- Senses the motor current of one pole in an overload relay: it warms, bends and pushes the trip slide.
- Datum: upper edge of the steel arm that holds its root, and the arm's free end.
- Arm: flat, 8.7 mm high; the root covers it over 12 mm from the free end.
- Push slide: touches the face away from the arm at height 42.5. Pull slide: the other face, at 38.5. Both have 1.9 mm pins that reach 2.2 mm in from the free end's side.
- Heater: a brass strip wound round over mica, joined to the arm-side face from height 37.7 to 43.3, 3 to 12 mm from the free end.
- Chamber roof at 44.2.
- Needed at the push slide: 0.019 mm per kelvin, against up to 8.8 N (estimate).
- 63 A flows from heater joint to root; at most 0.27 mΩ.
- Settings must hold for years. 300,000 pieces a year.

Two demands pull against each other: strong bending, which favours a thin strip, and low resistance, which favours a thick one. A bimetal with a copper core, about 0.11 µΩ m, eases that.

At 1.4 mm thick and with 15 x 10⁻⁶ per kelvin, the strip moves 15 x 10⁻⁶ x 42.5² / 1.4 = 0.019 mm/K at the push slide. Its section of 12 x 1.4 = 16.8 mm² gives 0.11 x 40 / 16.8 = 0.26 mΩ, so it makes 63² x 0.26 mΩ = 1.0 W itself. The wound heater adds the rest.

The slide's push bends it at the root with 8.8 x 42.5 / 3.92 = 95 MPa.

It is a plain blank, 52.2 mm long, with 0.6 mm corner radii. The top ends 1 mm above the push slide's axis, enough to cover its pin, and 0.7 mm under the roof.

The layer that expands more must face the arm, so that the strip bends toward the push slide. The blank's outline is the same either way round, and a blank welded back to front would bend away from that slide. The strip is therefore ordered with a line etched along the whole length of its low-expansion side. Every blank shows the line, which must face away from the arm; there it stays in sight at the root after welding.

After blanking it is aged, because stresses left in the strip would relax in service and shift the setting.

The model, in CadQuery:

```python
"""Bimetal, in the relay's axes: z is up, the arm's upper edge lies at z = 14.5 and its free end at y = 18; the arm is on the -x side."""

import cadquery as cq

STACK_Y, ROOT = (6, 18), (5.8, 14.5)  # width and welded root of the bimetal
BIMETAL_X, BIMETAL_T, BIMETAL_TOP = -1.8, 1.4, 58

# the low-expansion side, marked with an etched line, is the +x face
bimetal = (
    cq.Workplane("XY")
    .box(BIMETAL_T, STACK_Y[1] - STACK_Y[0], BIMETAL_TOP - ROOT[0], centered=False)
    .translate((BIMETAL_X, STACK_Y[0], ROOT[0]))
    .edges("|X")
    .fillet(0.6)
)

result = bimetal
```
